Two of these sit side by side on the 390 V bus of a power supply and keep it running when the mains drops out. That makes 80,000 a year.

- Together they deliver 540 W for 20 ms, while the bus may fall to 300 V.
- The bus can reach 430 V before protection acts.
- Centres are 26 mm apart on the board, in line with the air stream.
- Each has two 2 mm holes, 10 mm apart.
- The lid's lining is 34.6 mm above the board. Leave at least 3 mm over the part for its vent to open.
- Surrounding air reaches about 50 °C.

The energy is 540 x 0.02 = 10.8 J. Between 390 and 300 V that takes 2 x 10.8 / (390² - 300²) = 348 µF. Two aluminium electrolytics of 220 µF give 440 µF, and still 352 µF if both are 20% low. Film capacitors of this value would not fit the space. A 450 V rating covers the 430 V limit.

The bought can is 25 mm in diameter and 30 mm high. At 26 mm between centres, 1 mm of air stays between the two. Above the can 4.6 mm remain, enough for the vent.

Two snap-in leads, 1.7 mm thick and 10 mm apart, reach 3 mm below the board's upper face. The can's edges are rounded by 0.8 mm.

The model, in FreeCAD:

```python
"""Bulk capacitor."""

import FreeCAD as App
import Part
from FreeCAD import Vector

LEAD = 3
LEADS = (1.7, [(-5, 0), (5, 0)])  # diameter, and places from pin 1 on

d = 25
height = 30

can = Part.makeCylinder(d / 2, height)
rims = [e for e in can.Edges if isinstance(e.Curve, Part.Circle)]
can = can.makeFillet(0.8, rims)

lead_d, pins = LEADS
leads = [Part.makeCylinder(lead_d / 2, LEAD, Vector(x, y, -LEAD)) for x, y in pins]

result = can.multiFuse(leads).removeSplitter()
Part.show(result)
```
